This part closes the underside of a pluggable optical module. Millimetres: x from middle, y from front, z from lowest point.

- Shell: seam z 2.7, width 18.35, finished belly z 1.5 behind y 19.4. Its opening is 11.3 wide from y 8.1, 14.3 from 16.4, 10.8 between 48.2 and 51.8, then 15.6 to 64.
- Port floor: z 3.2, continued from y 8.1 to 12.4.
- Receptacles: x ±3.125, z 5.55; noses 2.9, flanges 4.7 x 0.8 from y 14.2, barrels 3.5. Clamp them.
- Port gasket: 4.3 high, 0.7 thick, at y 13.4.
- Optical boxes: underside z 2.95, y 19.4 to 31.4, over a pad squeezed to 0.8.
- Board: underside z 3.75 from y 36.6, pressed down; keep 0.2 off its lanes, within x ±6.9 behind y 41.9; guard its edge, which ends at y 70.3.
- Latch arms: tabs at y 37.1 to 37.9 reach z 2.25, outer faces x 8.6; they slide 1.5 forward and mustn't spring out. Their heels, x 7.6 to 8.4, dip below the seam: to z 2.2 at y 9.2, and clear of it by y 9.9.
- Conductive seam cords, 0.7 diameter.
- M1.6 countersunk screws: x ±7.05, y 14.4 and 50.
- 100,000 a year.

Everything here can be drawn straight up or down, so a zinc die casting from a simple two-plate die does the job. Plating keeps the seam conductive.

The floor is 1.2 thick behind y 19.4, and 2.7 in front. A rim 0.7 thick rises into the shell, stiffens the floor beside the optics and carries the board. Under the optical boxes a pocket takes the pad and leaves 0.65 of floor.

In front, a block carries the lower saddles for both receptacles. They stand 0.03 proud, so the front screws clamp the receptacles before the seam takes all the load. A slot in the block holds the flanges.

The cords lie in grooves 0.85 wide and 0.55 deep, which squeeze them 21%. Beside the latch tabs, a slot ends at x 8.66; the lip outside it keeps the arms in.

A tongue 14 wide and 0.65 thick runs to y 69.3 under the card. The countersinks are cored, which saves drilling.

The model, in CadQuery:

```python
"""Cover."""

import cadquery as cq

WIDTH, HEIGHT, LENGTH = 18.35, 8.5, 72
HALF = WIDTH / 2
BELLY = 1.5  # underside of the body, over the chin
COPPER_UM, NICKEL_UM = 5, 10  # plating of shell and cover
COAT = (COPPER_UM + NICKEL_UM) / 1000
TOP = BELLY + HEIGHT - 4 * COAT  # the plating on roof, belly and both faces of the seam makes up the height
SHOULDER_Y = LENGTH - 52.6
STOP_Y = LENGTH - 4.2  # meets the cage's stop tab
LATCH_Y = STOP_Y - 29.6  # the cage's flaps bear here
CARD_Z = BELLY + 2.25
CARD_T = 1.0
CARD_TOP = CARD_Z + CARD_T
PLAY = 0.1  # between castings, and round what they hold
SEAM = 2.7
CHIN_Y = 9.2
EDGE_BREAK = 0.15
NOSE_BREAK = 0.3
BLOCK_HALF = 7.5
FLOOR_END = 8.1
WALL_END = 64
FRONT_HALF, WAIST_HALF, REAR_HALF, POST_L = 7.15, 5.4, 7.8, 3.6  # room inside
LEDGE_Z = CARD_TOP + 2 * PLAY
PEDESTAL_L = 6
DRAFT = 1
CORE_DRAFT = 2
PORT_PITCH = 6.25
AXIS_Z = 5.55
PORTS, PORT_FLOOR = (-PORT_PITCH / 2, PORT_PITCH / 2), AXIS_Z - 4.69 / 2
CATCH_Y = 3.7
BAY_END, CONTACT_Y = CATCH_Y + 8.7, CATCH_Y + 9.9
MOUTH_Y = CONTACT_Y - 4.05
CASE_D = 2.9
CASE_L = 7.2
BARREL_D = 3.5
FLANGE_D, FLANGE_AT, FLANGE_T = 4.7, 4.65, 0.8
BARE = 0.3
HOLDER_Y, HOLDER_L = MOUTH_Y + CASE_L + BARE, 1.6
FOCUS_TRAVEL = 0.35
WINDOW_Y = HOLDER_Y + HOLDER_L + FOCUS_TRAVEL
WINDOW_L = 0.4
BOX_L = 12
BOX_H = 5.2
SHELF_L = 1.2
FLEX_SPAN = 4
BOX_Y = WINDOW_Y + WINDOW_L + BOX_L / 2
FLANGE_Y, SEAT_END, SEAT_HALF, SEAT_Z = MOUTH_Y + FLANGE_AT, 16.4, 5.65, 2.4
NIP = 0.03  # the cover's saddles stand this proud, so that the front screws clamp the receptacles
GASKET_Y = 13.4
GASKET_SEAT = 4
GROOVE_W = 0.85
GROOVE_DEPTH = 0.55
BOARD_Y = BOX_Y + BOX_L / 2 + SHELF_L + FLEX_SPAN
BOARD_GAP = 0.25
CHIP_Y = 44.9
LANE_HALF, LANE_GAP = 6.9, 0.2  # the cover stands clear of the lanes
BOX_PAD = (11.6, 10, 1)
SQUEEZE = 0.2
PAD_FLOOR = AXIS_Z - (BOX_H / 2 + BOX_PAD[2] * (1 - SQUEEZE))  # the boxes float between two pads
TONGUE_HALF, TONGUE_END, TONGUE_T = 7, 69.3, 0.65
HEEL_ROOM, PAD_ROOM = 1, 0.6
SCREW_X, FRONT_SCREW_Y, FRONT_SCREW_Z, POST_Y, RIM_T = 7.05, 14.4, 1, 50, 0.7
SCREWS = [(x, y, z) for y, z in ((FRONT_SCREW_Y, FRONT_SCREW_Z), (POST_Y, BELLY + PLAY)) for x in (-SCREW_X, SCREW_X)]
SCREW_D = 1.6
HEAD_D = 3
HEAD_RIM = 0.3
CORD_X = [half - PLAY + GROOVE_W / 2 for half in (FRONT_HALF, REAR_HALF)]  # a cord before and a cord behind each rear screw
CORD_Y, CORD_L = (SEAT_END, POST_Y + 2), (31.5, 11)
STROKE = 1.5
KEEPER_Y = 37.1
KEEPER_X = 8.66


def mirrored(half):
    """Corners of one half, and then of the other."""
    return half + [(-x, y) for x, y in reversed(half)]


def block(x0, x1, y0, y1, z0, z1):
    return cq.Workplane("XY").box(x1 - x0, y1 - y0, z1 - z0, centered=False).translate((x0, y0, z0))


def room(inset, front, rear):
    """Corners of the room inside the shell, with a waist between the screw posts."""
    start, end = POST_Y - POST_L / 2 - inset, POST_Y + POST_L / 2 + inset
    return mirrored([(x - inset, y) for x, y in [
        (FRONT_HALF, front), (FRONT_HALF, start), (WAIST_HALF, start), (WAIST_HALF, end), (REAR_HALF, end), (REAR_HALF, rear)]])


def oblong(x0, x1, y0, y1):
    return [(x0, y0), (x1, y0), (x1, y1), (x0, y1)]


def cored(corners, plane, depth, angle, radius=0):
    """A hollow or boss with draft, narrowing away from its plane."""
    profile = cq.Sketch().polygon([*corners, corners[0]])
    if radius:
        profile = profile.vertices().fillet(radius)
    return cq.Workplane(plane).placeSketch(profile).extrude(depth, taper=angle)


def seat_groove(side, mouth):
    """y, z: the groove across both ports, above or below the axis. It squeezes the gasket only as it shuts; the flange has a deeper slot."""
    seat, slot, back = AXIS_Z + side * GASKET_SEAT / 2, AXIS_Z + side * (FLANGE_D / 2 + PLAY), FLANGE_Y + FLANGE_T
    return [(GASKET_Y - 0.2, mouth), (GASKET_Y - 0.13, seat), (FLANGE_Y - 0.12, seat), (FLANGE_Y - 0.07, slot),
            (back + 0.01, slot), (back + 0.05, mouth + side * 0.3), (back + 0.2, mouth)]


def saddles(rise):
    """Troughs for the receptacles' noses and barrels. They are a little wide, and set off the axis so that their crowns bear."""
    troughs = cq.Workplane("XY")
    for d, start, end in ((CASE_D, BAY_END, FLANGE_Y), (BARREL_D, FLANGE_Y + FLANGE_T / 2, SEAT_END + 1)):
        troughs = troughs.add(
            cq.Workplane("XZ", origin=(0, start, 0))
            .pushPoints([(x, AXIS_Z + rise) for x in PORTS])
            .circle((d + PLAY) / 2)
            .extrude(start - end)
        )
    return troughs.combine()


def cover_rim():
    """It enters the shell, stiffens the cover beside the optics, and carries the board."""
    seam, height = cq.Plane.XY(origin=(0, 0, SEAM)), LEDGE_Z - PLAY - SEAM
    rim = (
        cored(room(PLAY, SEAT_END, WALL_END), seam, height, DRAFT, 0.6)
        .cut(cored(room(PLAY + RIM_T, CHIN_Y, WALL_END - RIM_T), seam, height, -DRAFT, 0.6))
        .cut(block(-HALF, HALF, 0, SEAT_END + 0.8, SEAM, TOP))
        .cut(block(-HALF, HALF, BOARD_Y - BOARD_GAP, LENGTH, CARD_Z, TOP))
    )
    for half, start, end in ((FRONT_HALF, CHIP_Y - PEDESTAL_L / 2, POST_Y), (LANE_HALF, POST_Y, LENGTH)):
        rim = rim.cut(block(-half, half, start, end, CARD_Z - LANE_GAP, TOP))
    return rim


def saddle_block():
    """The back of the ports' floor, and the lower saddles."""
    top, front, half = AXIS_Z - PLAY, BAY_END + PLAY, SEAT_HALF - PLAY
    return (
        cq.Workplane("YZ")
        .polyline([(FLOOR_END, SEAT_Z), (FLOOR_END, PORT_FLOOR), (front, PORT_FLOOR), (front + 0.05, top), *seat_groove(-1, top),
                   (SEAT_END, top), (SEAT_END, SEAT_Z)])
        .close()
        .extrude(HALF, both=True)
        .intersect(cored(oblong(-half, half, FLOOR_END + PLAY, SEAT_END), cq.Plane.XY(origin=(0, 0, SEAT_Z)), top - SEAT_Z, DRAFT))
        .cut(saddles(PLAY / 2 + NIP))
    )


def turned(profile):
    """A round piece about z, from its corners (r, z)."""
    return cq.Workplane("XZ").polyline(profile).close().revolve(360, (0, 0, 0), (0, 1, 0))


down = cq.Plane(origin=(0, 0, SEAM), xDir=(-1, 0, 0), normal=(0, 0, -1))
side_view = (
    cq.Workplane("YZ")
    .polyline([(0, 0), (SHOULDER_Y - 0.05, 0), (SHOULDER_Y, BELLY), (WALL_END, BELLY), (WALL_END, SEAM), (0, SEAM)])
    .close()
    .extrude(HALF, both=True)
    .edges(cq.selectors.NearestToPointSelector((0, SHOULDER_Y - 0.05, 0)))
    .fillet(0.5)
    .edges(cq.selectors.NearestToPointSelector((0, WALL_END, BELLY)))
    .fillet(0.6)
)
cover = (
    cored(oblong(-HALF, HALF, CHIN_Y, LENGTH), down, SEAM, DRAFT, NOSE_BREAK)
    .intersect(side_view)
    .edges("|Y")
    .filter(lambda e: e.Center().z < SEAM - 0.01)
    .chamfer(EDGE_BREAK)
)
# tongue that guards the card
tongue = block(-TONGUE_HALF, TONGUE_HALF, WALL_END - 1, TONGUE_END, BELLY, BELLY + TONGUE_T).edges("|Z and >Y").fillet(0.6)
cover = cover.union(tongue).union(cover_rim()).union(saddle_block())

# Pocket for the lower pad, grooves for the cords, and slots for the slider's keepers and heels
half, length = (BOX_PAD[0] + PAD_ROOM) / 2, BOX_PAD[1] / 2 + PAD_ROOM
cover = cover.cut(cored(oblong(-half, half, BOX_Y - length, BOX_Y + length), down, SEAM - PAD_FLOOR, CORE_DRAFT, 0.5))
slots = [(x - GROOVE_W / 2, x + GROOVE_W / 2, y - PLAY, y + run + PLAY) for x, y, run in zip(CORD_X, CORD_Y, CORD_L)]
for x0, x1, y0, y1 in [*slots, (CORD_X[0], KEEPER_X, KEEPER_Y - STROKE - 2 * PLAY, LATCH_Y)]:
    for left, right in ((x0, x1), (-x1, -x0)):
        cover = cover.cut(cored(oblong(left, right, y0, y1), down, GROOVE_DEPTH, CORE_DRAFT, 0.2))
for x in (BLOCK_HALF, -BLOCK_HALF - HEEL_ROOM):
    cover = cover.cut(
        cq.Workplane("YZ", origin=(x, 0, 0))
        .polyline([(CHIN_Y, SEAM - HEEL_ROOM), (CHIN_Y + HEEL_ROOM, SEAM), (CHIN_Y, SEAM)])
        .close()
        .extrude(HEEL_ROOM)
    )

# Cored countersinks
head, shank, seat = HEAD_D / 2 + PLAY, SCREW_D / 2 + PLAY, HEAD_RIM - PLAY
countersink = turned([(0, -2), (head + 0.1, -2), (head, seat), (shank, seat + head - shank), (shank - 0.04, 2), (0, 2)])
for screw in SCREWS:
    cover = cover.cut(countersink.translate(screw))

result = cover
```
